Two fine focus knobs, one on each side of a microscope, must turn as one. This part joins them and drives the gear train. Positions are in mm from the arm's middle, plus to the right.

- Run in two brass bushes, bore 2.53, at 49 to 51.8 on either side.
- Pass through a hollow pinion, bore 3, from -34 to 33.7, without touching it.
- Let a gear of 2.6 mm bore turn on it at 33.8 to 39.1.
- Hold a driving gear of 2.48 mm bore firmly at 39.3 to 43.3.
- Carry the knobs in blind bores that taper from 2.56 to 2.4 mm and close at ±64.5. Their M2 set screws stand at ±57.5, and must also keep the knobs at their distance.
- Transmit 7 N mm; a division of the knob is 3.6°, and both knobs should read alike.
- Resist hand moisture without upkeep.
- 20,000 a year.

The bushes and gears all suit one diameter, so this is a plain 2.5 mm rod, 122 mm long, cut from bar and ground centreless. Grinding gives the even size that a running fit of 0.03 mm and a pressed gear both need. Stainless 303 needs no coating, which would upset those fits.

The rod is thin, but stiff enough. From the left knob to the driving gear, 7 N mm twists it by 7 x 98/(75,000 x 3.83) = 0.0024 rad, or 0.14°. That is a twenty-fifth of a division.

Each end has a flat 0.25 mm deep and 2 mm long, centred 57.5 mm from the middle. The set screw bears on it, so the knob can't slip round, and the flat's ends keep the knob from wandering along the shaft. Both flats face the same way. The ends lie at ±61, which leaves 3.5 mm before the knobs' bores close.

The model, in CadQuery:

```python
"""Fine shaft."""

import cadquery as cq

FINE_D = 2.5
FINE_END = 61
FINE_SCREW_X = 57.5
FLAT_R = 1
FLAT_W = 2

result = (
    cq.Workplane("XY")
    .circle(FINE_D / 2)
    .extrude(FINE_END, both=True)
)

for z in (-FINE_SCREW_X, FINE_SCREW_X):
    flat = cq.Workplane("XY", origin=(FLAT_R, 0, z)).box(1, 4, FLAT_W, centered=(False, True, True))
    result = result.cut(flat)
```
